- Joins motor and spindle unit of a spin coater, one below and one above, and keeps their shafts in line at up to 8,500 rpm.
- Datum: the common axis and the part's underside; mm.
- Rests on two steel uprights, 15 wide and 100 deep, at x ±40.5, with M5 threads at y ±32.
- Below: a motor adapter Ø57 with a spigot Ø24.97×3. Four M4 screws on Ø38, at 0° and 90°, enter from above; the motor's threads start 12.8 below the datum and are 8 deep.
- Above: the spindle housing's flange, Ø59 and 10 thick, with a spigot Ø24.97×3 and four M4×16 screws on Ø48 at 45°. It covers the motor's screws and must lie flat.
- A coupling Ø20 turns on the axis.
- Load: 25 N sideways, 102 above the datum, at full speed; at rest 150 N down along the axis, when a hand pushes the chuck home.
- Dry surroundings; 500 a year.

Two separate bores could be out of line, so a single 25 mm H7 bore takes both spigots. Each has 0.03 mm of play, and together they fill 6 of its 8 mm. Both faces are milled, because a wedge-shaped plate would tilt one shaft against the other.

The plate is S235 steel, 96 × 100 × 8 mm, cut by laser, then milled and zinc plated. Its sides end flush with the uprights. The side load makes 25 × 98 = 2,450 N mm at mid-thickness. Half of that on each side of the bore, over some 630 mm³, gives 2 MPa. The push on the chuck makes more, 150 × 81 / 4 = 3,040 N mm midway between the uprights, and 5 MPa over the same section, so the plate hardly bends.

The motor's screws sit in counterbores 6 mm deep. Their 4 mm heads stay below the flange, and an M4 × 20 screw reaches 20 − 2 − 12.8 = 5.2 mm into the motor.

The housing's four holes are tapped M4 right through, and its screws use 6 mm of them. Bore and holes are cut in one set-up, so that they agree.

The part in FreeCAD (millimetres):

```python
"""Motor plate. One bore centres the motor's adapter from below and the spindle housing (chamber) from above."""

import math

import FreeCAD as App
import Part
from FreeCAD import Vector

CLEAR = {3: 3.4, 4: 4.5, 5: 5.5}  # clearance holes
COUNTERBORE_D, COUNTERBORE_DEPTH = {4: 8, 5: 10}, {4: 6, 5: 5.5}
EDGE = 0.3  # broken edges
PILOT_D = 25
MOTOR_PCD = 38
SUPPORT_T = 15
SUPPORT_L = 100
SUPPORT_X = 40.5
SUPPORT_SCREW_Y = (-32, 32)
SUPPORT_SCREW_AT = [(x, y) for x in (-SUPPORT_X, SUPPORT_X) for y in SUPPORT_SCREW_Y]
PLATE_W, PLATE_L, PLATE_T, PLATE_CORNER = 2 * SUPPORT_X + SUPPORT_T, SUPPORT_L, 8, 3
PLATE_BORE = PILOT_D  # H7
CHAMBER_PCD = 48


def polar(radius, count, start=0):
    angles = [math.radians(start + i * 360 / count) for i in range(count)]
    return [(radius * math.cos(a), radius * math.sin(a)) for a in angles]


MOTOR_HOLES = polar(MOTOR_PCD / 2, 4)
CHAMBER_HOLES = polar(CHAMBER_PCD / 2, 4, 45)

plate = Part.makeBox(PLATE_W, PLATE_L, PLATE_T, Vector(-PLATE_W / 2, -PLATE_L / 2, 0))
plate = plate.makeFillet(PLATE_CORNER, [e for e in plate.Edges if e.BoundBox.ZLength > PLATE_T / 2])
plate = plate.cut(Part.makeCylinder(PLATE_BORE / 2, PLATE_T))
plate = plate.makeChamfer(EDGE, [e for e in plate.Edges if e.BoundBox.ZLength < PLATE_T / 2])

holes = []
for x, y in SUPPORT_SCREW_AT:
    holes.append(Part.makeCylinder(CLEAR[5] / 2, PLATE_T, Vector(x, y, 0)))
for x, y in MOTOR_HOLES:
    holes.append(Part.makeCylinder(CLEAR[4] / 2, PLATE_T, Vector(x, y, 0)))
    holes.append(
        Part.makeCylinder(
            COUNTERBORE_D[4] / 2, COUNTERBORE_DEPTH[4], Vector(x, y, PLATE_T - COUNTERBORE_DEPTH[4])
        )
    )
for x, y in CHAMBER_HOLES:
    holes.append(Part.makeCylinder(4 / 2, PLATE_T, Vector(x, y, 0)))
plate = plate.cut(holes)

result = plate
Part.show(result)
```
